Under a survey drone hangs a camera platform on four rubber buffers. Please design the carrier between those buffers and the airframe. In mm: x from the centre plane, y aft, z up from the ground.

- Airframe above: flat underside at z 35, with M4 threads at x ±37, y 27 and 197.
- Each M4 screw comes from below through a metal sleeve, 7 outside and 21 long, that bears on the airframe. The sleeve's lower end has a 10 × 1.5 flange.
- Buffers: 15 across, standing on z 22 at x ±30, y 44 and 156, each with an M4 stud pointing 10 down.
- Belly fairing, bonded to you: its inside rises from z 7.4 in the middle to about 13 at x 44.
- The camera looks down through a 68 mm circle at x 0, y 100. Keep it clear.

The payload weighs 2 kg; a 5 g landing makes that 100 N. We build 200 a year.

The carrier passes 25 N from each buffer to a screw, about 18 mm away at the front and 42 mm at the rear, and must leave the view open. So it is an open frame of posts and thin bars, sintered in PA12, which also lets its underside follow the fairing's curve without a tool.

- Buffer posts are 16 mm across and end at z 22. Each has a 5 mm hole for a heat-set M4 insert, since the stud would strip a thread in nylon.
- Screw posts reach z 35, with an 11 mm neck round a 7.2 mm bore. The metal sleeve takes the clamp load, so the nylon can't creep and loosen the screw. Lower down the post widens to 14 mm round the flange.
- Two bars 3 mm wide run fore and aft at x ±37. Their inner faces at 35.5 clear the 34 mm radius of the view.
- Two cross bars at y 44 and 156 tie the sides together outside the view.
- The underside stops 0.15 mm above the fairing for adhesive.

The part in build123d (millimetres):

```python
"""Payload cradle."""

from bisect import bisect
from functools import cache
from itertools import accumulate
from math import copysign, cos, pi, radians, sin, tan
from build123d import *

BOND = 0.1  # line of adhesive between flat faces: epoxy on wood and carbon, methacrylate on ASA
SKIN_BOND = 0.15  # and on a formed skin
SEAM = 0.4  # what the well round a sleeve's flange is wider than the flange
INSERT = (5, 8)  # heat-set M4: the hole that it is made for, length; its wider knurl, which melts into the nylon, is not drawn
SCREW_SLEEVE = (7, 4.3, 21)  # takes the clamp load of an M4 x 30 through nylon: outside, bore, length
SLEEVE_FLANGE = (10, 1.5)  # under the screw's head: diameter, thickness
POD_ROWS = [(-374, 6, 71, 83, 2), (-362, 20, 65, 96, 2.1), (-341, 39, 56, 117, 2.2), (-305, 60, 44, 143, 2.5), (-250, 75, 32, 165, 2.9),
            (-150, 81, 17, 178, 3.2), (-30, 84, 8, 185, 3.3), (100, 84, 6, 187, 3.3), (220, 79, 8, 186, 3.3), (330, 68, 24, 182, 3),
            (440, 44, 68, 176, 2.6), (490, 29, 99, 169, 2.3), (528, 17, 126, 160, 2)]
POD_WALL = 1.4
POD_DRAFT = 2.5
FLOOR_Y = 100
CABIN_SCREWS, CABIN_Z = [(37, 27), (37, 197)], 35  # and the underside of the frame that they go into
BUFFER, BUFFER_PITCH, BUFFER_Z = (15, 15), (60, 112), 22
Z = Vector(0, 0, 1)
CUT = Mode.SUBTRACT
STANDING = (Align.CENTER, Align.CENTER, Align.MIN)


def towards(point, z_dir):
    return Plane(origin=point, z_dir=z_dir).location


def both_sides(points):
    return [(way * x, y) for x, y in points for way in ((1, -1) if x else (1,))]


def block(xs, ys, zs, mode=Mode.ADD):
    """A box between two values of each coordinate."""
    with Locations((min(xs), min(ys), min(zs))):
        Box(*(abs(b - a) for a, b in (xs, ys, zs)), align=Align.MIN, mode=mode)


def barrel(d, zs, places=((0, 0),), mode=Mode.ADD):
    """A cylinder between two heights at each of the places."""
    with Locations(*places), Locations((0, 0, min(zs))):
        Cylinder(d / 2, abs(zs[1] - zs[0]), align=STANDING, mode=mode)


def about(middle, size):
    return middle - size / 2, middle + size / 2


def sleeve_seats(places):
    """The bore for a screw sleeve at each of the places, which lie under a screw's head, and the well that the head sits in."""
    barrel(SCREW_SLEEVE[0] + 2 * BOND, (-SCREW_SLEEVE[2], 0), places, CUT)
    barrel(SLEEVE_FLANGE[0] + SEAM, (-SLEEVE_FLANGE[1], SCREW_SLEEVE[2]), places, CUT)


def pod_points(y, half, low, high, fullness):
    """The left half of the pod's outline at y, in even steps; back and belly fall away from the seam by the draft."""
    middle, tall = (low + high) / 2, (high - low) / 2
    lean = half * tan(radians(POD_DRAFT))
    fine = []
    for k in range(401):
        out = sin(k * pi / 400) ** (2 / fullness) if 0 < k < 400 else 0
        fine.append(Vector(half * out, y, middle + (tall - lean * out) * copysign(abs(cos(k * pi / 400)) ** (2 / fullness), 200 - k)))
    run = [0, *accumulate((b - a).length for a, b in zip(fine, fine[1:]))]
    spots = [(bisect(run, s := run[-1] * k / 14) - 1, s) for k in range(1, 14)]
    return [fine[0], *(fine[i] + (fine[i + 1] - fine[i]) * ((s - run[i]) / (run[i + 1] - run[i])) for i, s in spots), fine[-1]]


def pod_section(points):
    step, fall = (points[1] - points[0]).length, -tan(radians(POD_DRAFT))
    ways = [Vector(way, 0, fall).normalized() * step for way in (1, -1)]
    return Wire([Edge.make_spline(points, ways, parameters=list(range(len(points))), scale=False), Edge.make_line(points[-1], points[0])])


def largest_face(solid):
    return solid.faces().sort_by(SortBy.AREA)[-1]


@cache
def pod_hull(wall):
    """The left half of the pod, which is the drone's body with the fairing in its belly, wall inside the outer face."""
    rows = [pod_points(*row) for row in POD_ROWS]
    if wall:
        outer = largest_face(pod_hull(0))
        for row in rows:
            for k, point in enumerate(row):
                out = outer.normal_at(point)
                across = Vector(out.X * (0 < k < len(row) - 1), 0, out.Z)
                row[k] = point - across * (wall / across.length**2)
    return Solid.make_loft([pod_section(row) for row in rows])


CABIN_SEATS = [towards((x, y, CABIN_Z - SCREW_SLEEVE[2]), -Z) for x, y in both_sides(CABIN_SCREWS)]  # under the heads


def under_skin(half, depth):
    """Both halves of what lies a depth or more inside the pod's outer face."""
    kept = half & pod_hull(depth)
    return [kept, kept.mirror(Plane.YZ)]


BUFFERS = [(x, y) for y in about(FLOOR_Y, BUFFER_PITCH[1]) for x in about(0, BUFFER_PITCH[0])]

(x, front), (_, back) = CABIN_SCREWS
with BuildPart() as half:
    barrel(BUFFER[0] + 1, (0, BUFFER_Z), [p for p in BUFFERS if p[0] > 0])
    barrel(SLEEVE_FLANGE[0] + 4, (0, BUFFER_Z), CABIN_SCREWS)
    barrel(SCREW_SLEEVE[0] + 4, (0, CABIN_Z), CABIN_SCREWS)
    block(about(x, 3), (front, back), (0, BUFFER_Z - 1))
    for y in about(FLOOR_Y, BUFFER_PITCH[1]):
        block((0, BUFFER_PITCH[0] / 2), about(y, 3), (0, BUFFER_Z - 4))
with BuildPart() as cradle:
    add(under_skin(half.part, POD_WALL + SKIN_BOND))
    barrel(INSERT[0], (0, BUFFER_Z), BUFFERS, CUT)
    sleeve_seats(CABIN_SEATS)

result = cradle.part
```
